We need the hard body under a plush toy mouse, 200,000 a year, from moulds without slides. Heights are from the floor, y runs rearward from the front axle. The plush is 1.5 mm thick and measures 69 x 42 mm outside, with its crown at height 37; its hem wraps under the body's lower edge, 1 mm above a ledge at height 4, and the hem's tape, 1 mm thick, is glued up the inside to height 8.8. The base offers 1.9 mm screw holes at height 5.6, at (0, -14.6) and (±14.1, 22), for 1.7 mm screws that reach 5.8 mm further up. Inside, a gear housing has its flat top at 28.3, 11 mm wide at y = 0 and running back past y = 30, with a 13 mm speaker on it at y = 20.5. A 1.5 x 27 mm roller pin lies across at y = 35 in slots 1.6 mm wide, its top at 5.25, and must be kept down; its two rollers need the room out to x = ±11.9. Eye studs with 5.4 mm washers poke in around (±9.5, -8), above height 19. A foot may press on the crown with 100 N.

The body must fill the plush, hold the pin and pass a foot's load to the gear housing. I mould it in ABS as a 1.2 mm dome, about 64 x 39 mm, from height 5.0 to 34.9. The rim has a 0.4 mm chamfer, so the hem wraps round it without a sharp edge.

A cross rib, 10 x 1.2 mm at its tip, stands on the housing at y = 0: 100 N / 12 mm² = 8 MPa. Two rear ribs stop 0.3 mm above the housing and touch only under load.

Three 3.6 mm bosses seat at height 5.6, with 1.35 mm pilots 6.4 mm deep for thread-forming screws. Two fingers reach down to 5.25 and hold the roller pin near its ends.

The eye windows are 9 mm wide at their lower end and run straight up, as do seven 1.6 mm sound holes over the speaker. Everything therefore leaves the mould in one direction.

The model, in CadQuery:

```python
"""Shell."""

import math
import cadquery as cq

SEAM_Y = 3  # the head seam, through the crown and both ear roots; it lies in one plane
HEAD_FULLNESS, RUMP_FULLNESS = 2.1, 2.6
COVER_ROWS = [(3.5, 21.9, 15.1, 40.5, 1.4), (4.2, 23.3, 16.5, 41.9, 1.3), (6, 24.5, 17.6, 43.2, 1.2), (9, 25.4, 17.9, 43.5, 1.2), (14, 25.7, 17.4, 42.9, 1.15), (19, 24.2, 16.1, 42.1, 1.1),
              (24, 20.8, 14.3, 40.8, 1.1), (29, 15.3, 11.7, 38.7, 1.1), (33, 9.5, 8.7, 33.5, 1.1), (35.8, 4.6, 4.8, 19, 1.1), (37, 0, 0, 0, 1.1)]
PLUSH_T = 1.5  # backing and pile as one smooth layer
HEM_Z = COVER_ROWS[0][0]
RIM_Z = HEM_Z + PLUSH_T  # the hem wraps under the shell's rim
TUCK_Z = (RIM_Z - 0.2, RIM_Z + 3.8)
WALL = 1.2
DRAFT = 1
SHELL_ROWS = [(2, 22.8, 16.1, 41.9, 1.4), (6, 22.6, 16, 41.7, 1.4), (10, 22.4, 15.8, 41.5, 1.4), (14, 22, 15.4, 41.1, 1.35), (18, 20.9, 14.4, 40.5, 1.3), (22, 18.5, 13.1, 39.5, 1.3),
              (26, 15, 11.3, 38.1, 1.3), (29.5, 11.2, 9.1, 35.6, 1.3), (32.2, 7.3, 6.8, 29.5, 1.3), (34.1, 3.8, 3.9, 17, 1.3), (34.9, 0, 0, 0, 1.3)]
SHELL_ANGLES = [0, 10, 20, 30, 42, 54, 66, 78, 90, 97, 105, 115, 125, 135, 146, 157, 168, 180]
RIM_EDGE, BOSS_Z = 0.4, 5.6  # the chamfer that the hem wraps round, and where the bosses seat on the base
EYE_WINDOW_AT, EYE_WINDOW_D, EYE_WINDOW_Z = (9.5, -8), 9, 18.9  # room for an eye's stem and washer
SOUND_HOLE_D, SOUND_HOLE_R = 1.6, 3.2
STOP_GAP, REAR_STOP = 0.3, (4, 29.2)  # ribs over the gear case and the roller pin lead a load on the back to the wheels
PILOT_D = 1.35
BOSS_D = 3.6
PILOT_L = 6.4
SHELL_SCREWS = [(0, -14.6), (14.1, 22), (-14.1, 22)]
ROLLER_D = 9
ROLLER_W = 3
TRACK = 20
WHEELBASE = 35
ROLLER_Z = ROLLER_D / 2
ROLLER_PIN = (1.5, 27)
ROLLER_GAP = 0.4
LID_Z = 28.3
LID_TOP_R = 5.6
SPEAKER_Y = 20.5


def along(rows, t):
    """The smooth curve through rows of numbers at t; whole numbers of t are the rows themselves."""
    k = max(0, min(int(t), len(rows) - 2))
    s, b, c = t - k, rows[k], rows[k + 1]
    a = rows[k - 1] if k else [2 * p - q for p, q in zip(b, c)]
    d = rows[k + 2] if k + 2 < len(rows) else [2 * q - p for p, q in zip(b, c)]
    return [q + s * (r - p + s * (2 * p - 5 * q + 4 * r - w + s * (3 * (q - r) + w - p))) / 2 for p, q, r, w in zip(a, b, c, d)]


def teardrop(z, front, side, rear, flare, angle):
    """The point of a row's outline at an angle from the nose."""
    s, c = math.sin(math.radians(angle)), -math.cos(math.radians(angle))
    n, reach = (HEAD_FULLNESS, front) if c < 0 else (RUMP_FULLNESS, rear)
    size = (abs(s) ** n + abs(c) ** n) ** (1 / n)
    y = reach * c / size
    return cq.Vector(side * s / size * (1 + flare * y / 100), SEAM_Y + y, z)


def on_dome(rows, t, angle):
    """Point and outward normal of the dome through rows."""
    z, front, side, rear, flare = rows[-2]
    over = rows + [(z, -front, -side, -rear, flare)]
    at = lambda dt, da: teardrop(*along(over, t + dt), angle + da)
    return at(0, 0), (at(0, 0.5) - at(0, -0.5)).cross(at(0.5, 0) - at(-0.5, 0)).normalized()


def ring(points, steps):
    """A closed smooth wire through points."""
    parameters = [sum(steps[:k]) for k in range(len(points) + 1)]
    return cq.Wire.assembleEdges([cq.Edge.makeSpline(points, periodic=True, parameters=parameters)])


def dome(rows, half_angles, depth):
    """The solid under the dome through rows, its surface sunk by depth."""
    angles = [-a for a in half_angles[-2:0:-1]] + half_angles
    angles = angles[8:] + angles[:8]
    girth = [teardrop(*rows[len(rows) // 2], a) for a in angles]
    steps = [(b - a).Length for a, b in zip(girth, girth[1:] + girth[:1])]
    last, rings = len(rows) - 1, []
    levels = [k / 3 for k in range(3 * last)] + [last - 0.12]
    for t in levels:
        upright = cq.Vector(0, 0, 2 * max(0, t - last + 2) ** 2)  # near the crown the surface sinks straight down
        points = [p - (n + upright).normalized() * depth for p, n in (on_dome(rows, t, a) for a in angles)]
        if t in (levels[0], levels[-1]):
            level = round(sum(p.z for p in points) / len(points), 2)
            points = [cq.Vector(p.x, p.y, level) for p in points]
        rings.append(ring(points, steps))
    return cq.Workplane(obj=cq.Solid.makeLoft(rings[::-1]))


def post(at, d, z0, z1, draft=DRAFT):
    """A round boss or core pin, d across at its tip z1, that widens toward its root z0."""
    length = abs(z1 - z0)
    plane = cq.Plane(origin=(*at, z0), xDir=(1, 0, 0), normal=(0, 0, z1 - z0))
    cone = cq.Solid.makeCone(d / 2 + length * math.tan(math.radians(draft)), d / 2, length)
    return cq.Workplane(obj=cone.moved(plane.location))


def rib(x0, x1, y0, y1, z0, z1, draft=DRAFT / 2):
    """A rib of that plan at its tip z1, that widens toward its root z0."""
    grow = abs(z1 - z0) * math.tan(math.radians(draft))
    length, width = abs(x1 - x0), abs(y1 - y0)
    return (
        cq.Workplane("XY", origin=((x0 + x1) / 2, (y0 + y1) / 2, z0))
        .rect(length + 2 * grow, width + 2 * grow)
        .workplane(offset=z1 - z0)
        .rect(length, width)
        .loft(ruled=True)
    )


def lead_in(at, d, z):
    """The chamfer at the mouth of a bore that runs up from z."""
    return cq.Workplane(obj=cq.Solid.makeCone(d / 2 + 0.3, d / 2 - 0.1, 0.4, pnt=cq.Vector(*at, z)))


over_hem, finger = TUCK_Z[1] + 0.3, (TRACK + ROLLER_W) / 2 + ROLLER_GAP + 0.1

bosses = cq.Workplane("XY")
for at in SHELL_SCREWS:
    bosses = bosses.union(post(at, BOSS_D, 30, BOSS_Z, DRAFT / 2).faces("<Z").edges().chamfer(0.3))
for x, y in SHELL_SCREWS:
    if x:
        bosses = bosses.union(rib(x, 1.5 * x, y - WALL / 2, y + WALL / 2, 30, over_hem))
    else:
        bosses = bosses.union(rib(-WALL / 2, WALL / 2, y, 1.5 * y, 30, over_hem))
bosses = bosses.union(rib(-LID_TOP_R + 0.6, LID_TOP_R - 0.6, -WALL / 2, WALL / 2, 36, LID_Z))
for side in (1, -1):
    bosses = bosses.union(rib(side * REAR_STOP[0], side * (REAR_STOP[0] + WALL), REAR_STOP[1] - WALL, REAR_STOP[1] + WALL, 36, LID_Z + STOP_GAP))
    # the finger on the roller pin, tied to the wall above the hem
    bosses = bosses.union(rib(side * finger, side * ROLLER_PIN[1] / 2, WHEELBASE - 0.7, WHEELBASE + 0.7, 30, ROLLER_Z + ROLLER_PIN[0] / 2))
    bosses = bosses.union(rib(side * (finger + 0.5), side * 20, WHEELBASE - WALL / 2, WHEELBASE + WALL / 2, 30, over_hem))
bosses = bosses.intersect(dome(SHELL_ROWS, SHELL_ANGLES, WALL / 2))

below_rim = cq.Workplane("XY", origin=(0, 0, RIM_Z - 10)).box(120, 120, 10, centered=(True, True, False))
shell = dome(SHELL_ROWS, SHELL_ANGLES, 0).cut(dome(SHELL_ROWS, SHELL_ANGLES, WALL)).cut(below_rim)
shell = shell.newObject(shell.faces("<Z").val().outerWire().Edges()).chamfer(RIM_EDGE)

# eye windows
for side in (1, -1):
    shell = shell.cut(post((side * EYE_WINDOW_AT[0], EYE_WINDOW_AT[1]), EYE_WINDOW_D, 40, EYE_WINDOW_Z, 3 * DRAFT))

shell = shell.union(bosses)
for at in SHELL_SCREWS:
    pilot = cq.Workplane("XY", origin=(*at, BOSS_Z)).circle(PILOT_D / 2).extrude(PILOT_L)
    shell = shell.cut(pilot).cut(lead_in(at, PILOT_D, BOSS_Z))

sound_holes = (
    cq.Workplane("XY", origin=(0, SPEAKER_Y, LID_Z))
    .circle(SOUND_HOLE_D / 2)
    .polarArray(SOUND_HOLE_R, 30, 360, 6)
    .circle(SOUND_HOLE_D / 2)
    .extrude(10)
)
result = shell.cut(sound_holes)
```
